Needed: the main heat barrier under a laboratory hotplate. It also carries the plate. Heights are from the bench, plan positions from the centre, +y to the rear.

- Above: a soft mat, underside at z 97.5, near 550 °C.
- Below: a steel tray, floor at z 78.5, 181 square inside. A central dome rises to z 90.5, where it is 67 across; its 40° flank meets the floor at 96 across. Both floor and dome should give support.
- A ceramic bush stands on the floor at (0, 68), its flange 25 square and 4 high. It must not turn.
- Through it rise two live leads, 7 × 0.5, at (±5.5, 72), and two 2 mm probes at (±4, 62). At the top one probe bends towards −y and one towards +x, at R3.
- Nuts 6.3 across at (±83, ±35), with screw tips 2 above the floor.

The load is 400 N, spread. 20,000 a year.

Heat and load both pass through this block, so it must insulate and still be stiff. Ceramic fibre board does both: over the floor area alone, 400 N makes only about 0.018 MPa.

The board is faced to 19 mm, the full height between tray and mat, since its thickness sets how evenly the plate is held. All pockets are routed from the underside in one clamping.

A hollow 12 mm deep fits over the dome. It is 73 across at its roof and opens at 45° to 97, so the flank stays clear while roof and floor both bear. Over the dome 7 mm of board remains.

A pocket 26 square and 4.2 deep keys the bush's flange. Two slots 6 mm wide pass the leads and probes; that width also takes the probes' R3 bends. Four notches, open at the edge, clear nuts and screw tips. The outline is 175 square, 3 mm inside the tray's walls.

CAD program (CadQuery, mm):

```python
"""Pad. It bears on the tray's floor and dome alike, keys the bush's flange, and clears the nuts and screw tips on the floor."""

import cadquery as cq

DUCT_AT = (0, 68)
SKIRT_Z = 78.5
CLIP_SCREW_X = 83
CLIP_SCREW_Y = 35
TRAY_T = 1.5
DOME_H = 12
PAN_Z = SKIRT_Z - 1.5  # the tray's underside
TRAY_Z = PAN_Z + TRAY_T
MICA_T = 0.5
FOIL_Z = 100.5
MAT_TOP = FOIL_Z - 2 * MICA_T
MAT_T = 2
PAD_W, PAD_R, PAD_TOP = 175, 11, MAT_TOP - MAT_T
PAD_FLOOR_D, PAD_SLOT, PAD_NOTCH, PAD_POCKET = 73, 6, 10, 4.2
BUSH_HEAD = 25
LEAD_X, LEAD_Y, SENSOR_X, SENSOR_Y = 5.5, DUCT_AT[1] + 4, 4, DUCT_AT[1] - 6

PAD_SLOTS = [(LEAD_X + 1.5, LEAD_Y), (SENSOR_X, SENSOR_Y)]
BUSH_POCKET = BUSH_HEAD + 1

pad = (
    cq.Workplane("XY", origin=(0, 0, TRAY_Z))
    .box(PAD_W, PAD_W, PAD_TOP - TRAY_Z, centered=(True, True, False))
    .edges("|Z")
    .fillet(PAD_R)
)
for x, y in PAD_SLOTS:
    slot = (
        cq.Workplane("XY", origin=(0, y, TRAY_Z))
        .slot2D(2 * x + PAD_SLOT, PAD_SLOT)
        .extrude(PAD_TOP - TRAY_Z)
    )
    pad = pad.cut(slot)

dome = cq.Solid.makeCone(PAD_FLOOR_D / 2 + DOME_H, PAD_FLOOR_D / 2, DOME_H, pnt=cq.Vector(0, 0, TRAY_Z))
bush_pocket = (
    cq.Workplane("XY", origin=(*DUCT_AT, TRAY_Z))
    .box(BUSH_POCKET, BUSH_POCKET, PAD_POCKET, centered=(True, True, False))
    .edges("|Z")
    .fillet(PAD_SLOT / 2)
)
notches = (
    cq.Workplane("XY", origin=(0, 0, TRAY_Z))
    .rarray(2 * CLIP_SCREW_X + PAD_NOTCH, 2 * CLIP_SCREW_Y, 2, 2)
    .slot2D(2 * PAD_NOTCH, PAD_NOTCH)
    .extrude(PAD_POCKET)
)

result = pad.cut(cq.Workplane(obj=dome)).cut(bush_pocket).cut(notches)
```
